This wall closes the front of a field rover's body against dust and carries a small floodlight. It lies on a flat frame 374 mm wide, between the floor at z 171.5 and the deck's bend at z 512.5 (x from the middle, to the right seen from outside; z from the ground; mm). M4 frame threads lie at x ±29, ±87, ±145, z 506; ±29, ±145, z 181.5; and ±180, z 221, 271, 421, 471. Sensor brackets screw through it at x -97, 13, 132, 160, z 424, and a strip at x -104, -79, -54, z 203, all M4. The floodlight, centred on (6, 303), takes M3-size screws at ±65, ±36 and M4 at ±40, 0. Grommets for 14 mm holes go at (-160, 470), (146, 452) and (25, 374), a 5 mm lamp at (126, 472), an M16 socket at (156, 212). Two a year.

The frame backs all four edges, so the wall needs no flanges of its own and can be one flat sheet. I cut it by laser from 1.5 mm 5052-H32. With two a year and more than thirty holes in several sizes, a cut straight from the drawing beats any tool or drilling jig.

The sheet is 374 mm wide and runs from z 173.5 to 512. That leaves 2 mm above the floor and 0.5 mm below the deck's bend, so it can't ride up on the bend's radius.

M4 holes are 4.5 mm, which gives every screw 0.25 mm all round to find its thread in the frame. The floodlight's outer screws get 3.4 mm. The sensor brackets clamp the sheet against the frame, so their weight doesn't bend it; the floodlight, the small lamp and the socket hang on the sheet itself. The socket's hole is 16.4 mm and the lamp's 5.2 mm. Paint protects the outside.

The model, in OpenSCAD:

```openscad
// Front wall.

$fn = 96;

function both(values) = [for (v = values, side = [-1, 1]) side * v];

// Screw clearance diameters
CLEAR_3 = 3.4;
CLEAR_4 = 4.5;

HALF_WIDTH = 190;
BELLY = 170;
DECK = 520;
SKIN = 1.5;
FRAME_X = HALF_WIDTH - 2 * SKIN;
FRAME_LOW = BELLY + SKIN;
RAIL_H = 20;
RAIL_Z = FRAME_LOW + RAIL_H / 2;
DECK_BAND = 22;
FLOOR_BAND = 24;
DECK_NOSE_R = 6;

// Positions on the wall are [x, z]
END_ROW = [for (i = [0:5]) 58 * (i - 2.5)];
FLOOR_END_ROW = [for (i = [0, 2, 3, 5]) END_ROW[i]];
END_ROW_Z = 506;
CORNER_Z = (BELLY + FLOOR_BAND + DECK - DECK_BAND) / 2;
CORNER_END_HOLES = both([75, 125]);
CORNER_END_X = 180;
BEAM_Z = 424;
SHELF_X = -42;
SHELF_SCREWS = [for (x = both([55])) [SHELF_X + x, BEAM_Z]];
FLOOD_AT = [6, 303];
FLOOD_SCREWS = [for (x = both([65]), z = both([36])) [x, z]];
FLOOD_MODULE_SCREWS = [for (x = both([40])) [x, 0]];
ARM_X = 146;
ARM_SCREWS = [for (x = both([14])) [ARM_X + x, BEAM_Z]];
DOUBLER_SCREWS = [for (i = [-1:1]) [-79 + 25 * i, 203]];
PILOT_LAMP_AT = [126, 472];
DATA_PLUG_AT = [156, 212];
FRONT_LEAD_HOLES = [[-160, 470], [ARM_X, 452], [25, 374]];

END_FACE_SCREWS = concat(
    [for (x = END_ROW) [x, END_ROW_Z]],
    [for (x = FLOOR_END_ROW) [x, RAIL_Z]],
    [for (x = both([CORNER_END_X]), z = CORNER_END_HOLES) [x, CORNER_Z + z]]
);

// Circles of diameter d at each point
module holes(points, d) {
    for (p = points)
        translate(p) circle(d = d);
}

module end_wall_blank() {
    low = FRAME_LOW + 2;
    top = DECK - DECK_NOSE_R - SKIN - 0.5;
    difference() {
        translate([-FRAME_X, low]) square([2 * FRAME_X, top - low]);
        holes(END_FACE_SCREWS, CLEAR_4);
    }
}

module wall() {
    rotate([90, 0, 0])
        linear_extrude(height = SKIN)
            difference() {
                end_wall_blank();
                holes(concat(SHELF_SCREWS, ARM_SCREWS, DOUBLER_SCREWS), CLEAR_4);
                translate(FLOOD_AT) {
                    holes(FLOOD_SCREWS, CLEAR_3);
                    holes(FLOOD_MODULE_SCREWS, CLEAR_4);
                }
                holes(FRONT_LEAD_HOLES, 14);
                holes([PILOT_LAMP_AT], 5.2);
                holes([DATA_PLUG_AT], 16.4);
            }
}

wall();
```
